Users fit this horn to a servo and hook their linkage to it. It is supplied loose and goes on by hand.

Datum is the top of the case round the output shaft. The shaft's 25-tooth V spline, 5.92 mm over the tips and 5.32 mm at the roots, runs from 0.4 to 4.1 mm above it. An M3 × 6 screw with a 5.5 × 2 mm head holds the horn; the shaft is threaded 5.5 mm deep.

Linkages end in 1.5 mm wire or 1/16 inch clevis pins. Users want a choice of lever lengths between about 7 and 17 mm, on any of four sides, with at least 4 mm below the lever for a clevis. The servo stalls at 0.78 N m.

Outdoor hobby use, −10 to 50 °C; 100,000 a year.

Four arms at right angles serve all four sides. Each has holes at 7.4, 10.4, 13.4 and 16.4 mm, 1.6 mm wide, loose on the wire and snug on the clevis pin.

Nylon PA6, injection moulded, is tough and yields a little, so the socket can be 0.02 mm tight on the spline and still go on by hand. A cone at its mouth starts it. The socket is 3.4 mm deep, shorter than the spline, so the hub stays 0.7 mm clear of the case. The hub also lifts the arms to 4.9 mm above the case, which leaves room for a clevis.

At the outermost hole a stall pulls 780 / 16.4 = 48 N. The 2.4 mm arms widen toward the hub, where bending stays under about 35 MPa even if only the cored 1.4 mm counts.

The screw head sits in a well 1.8 mm deep. 1.4 mm of nylon lies under it, so 4.6 mm of screw reaches the thread. Coring between eight ribs keeps the hub from sinking.

The model, in CadQuery:

```python
"""Horn. The hub stands on z = 0, which lies 0.7 mm above the top of the case; its socket is a push fit on the 25T servo spline."""

from math import cos, pi, radians, sin, sqrt, tan
import cadquery as cq

COVER_DRAFT = 1.2
PRESS = 0.02
SPLINE_TEETH, SPLINE_D, SPLINE_ROOT_D, TIP_LAND, ROOT_LAND = 25, 5.92, 5.32, 0.12, 0.08
HORN_THREAD = 3
ARM_L, ARM_TIP_R, ARM_TAPER, ARM_T, ARM_BLEND_R = 18.9, 2.4, 9, 2.4, 2
ARM_HOLE_D, ARM_HOLE_R, ARM_HOLE_PITCH = 1.6, 7.4, 3  # for a 1/16 inch clevis pin or 1.5 wire
HUB_D, HUB_H, SOCKET_DEPTH, SOCKET_LEAD_IN, WELL_D, WELL_DEPTH = 9, 6.6, 3.4, 0.5, 5.8, 1.8


def level(z):
    return cq.Workplane("XY", origin=(0, 0, z))


def polar(r, angle):
    return r * cos(angle), r * sin(angle)


def quarter_turns(point, k):
    """A point turned about the origin by k right angles."""
    x, y = point
    for _ in range(k):
        x, y = -y, x
    return x, y


def serration(grow=0.0):
    """Section of the 25T servo spline, grown on its diameter; the first tooth lies on +X."""
    step, tip, root = 2 * pi / SPLINE_TEETH, (SPLINE_D + grow) / 2, (SPLINE_ROOT_D + grow) / 2
    land, foot = TIP_LAND / SPLINE_D, step / 2 - ROOT_LAND / SPLINE_ROOT_D
    tooth = ((root, -foot), (tip, -land), (tip, land), (root, foot))
    points = [polar(r, k * step + angle) for k in range(SPLINE_TEETH) for r, angle in tooth]
    return cq.Workplane("XY").polyline(points).close()


def arms_plan(z):
    """Outline of the four arms, with the corners between them rounded."""
    tip_x, lean = ARM_L - ARM_TIP_R, radians(ARM_TAPER)
    side = (tip_x + ARM_TIP_R * sin(lean), ARM_TIP_R * cos(lean))
    root = side[1] + side[0] * tan(lean)
    # the blend arc is centred on the diagonal between two arms
    centre = (root * cos(lean) + ARM_BLEND_R) / (sin(lean) + cos(lean))
    foot = (centre - ARM_BLEND_R * sin(lean), centre - ARM_BLEND_R * cos(lean))
    middle = centre - ARM_BLEND_R / sqrt(2)

    plan = level(z).moveTo(foot[0], -foot[1])
    for k in range(4):
        plan = (
            plan.lineTo(*quarter_turns((side[0], -side[1]), k))
            .threePointArc(quarter_turns((ARM_L, 0), k), quarter_turns(side, k))
            .lineTo(*quarter_turns(foot, k))
            .threePointArc(quarter_turns((middle, middle), k), quarter_turns((foot[1], foot[0]), k))
        )
    return plan.close()


arms_z = HUB_H - ARM_T
horn = arms_plan(arms_z).extrude(ARM_T, taper=COVER_DRAFT).faces(">Z").edges().fillet(0.3)

hub_root = HUB_D / 2 + arms_z * tan(radians(COVER_DRAFT))
horn = horn.union(cq.Workplane(obj=cq.Solid.makeCone(HUB_D / 2, hub_root, arms_z)))

lead_in = cq.Solid.makeCone(SPLINE_ROOT_D / 2 - 0.05 + SOCKET_LEAD_IN, SPLINE_ROOT_D / 2 - 0.05, SOCKET_LEAD_IN)
horn = (
    horn.cut(serration(-PRESS).extrude(SOCKET_DEPTH))
    .cut(cq.Workplane(obj=lead_in))
    .cut(level(0).circle(HORN_THREAD / 2 + 0.1).extrude(HUB_H))
)

# the hub is cored between eight ribs
pockets = cq.Sketch().circle(HUB_D / 2 + 0.1).circle(WELL_D / 2 + 0.7, mode="s")
for k in range(4):
    pockets = pockets.rect(2 * HUB_D, 0.7, angle=22.5 + 45 * k, mode="s")
horn = horn.cut(level(HUB_H).placeSketch(pockets).extrude(-1))

horn = horn.cut(level(HUB_H).circle(WELL_D / 2).extrude(-WELL_DEPTH))

arm_holes = [polar(ARM_HOLE_R + k * ARM_HOLE_PITCH, arm * pi / 2) for k in range(4) for arm in range(4)]
result = (
    horn.copyWorkplane(level(HUB_H))
    .pushPoints(arm_holes)
    .cskHole(ARM_HOLE_D, ARM_HOLE_D + 0.2, 60)
)
```
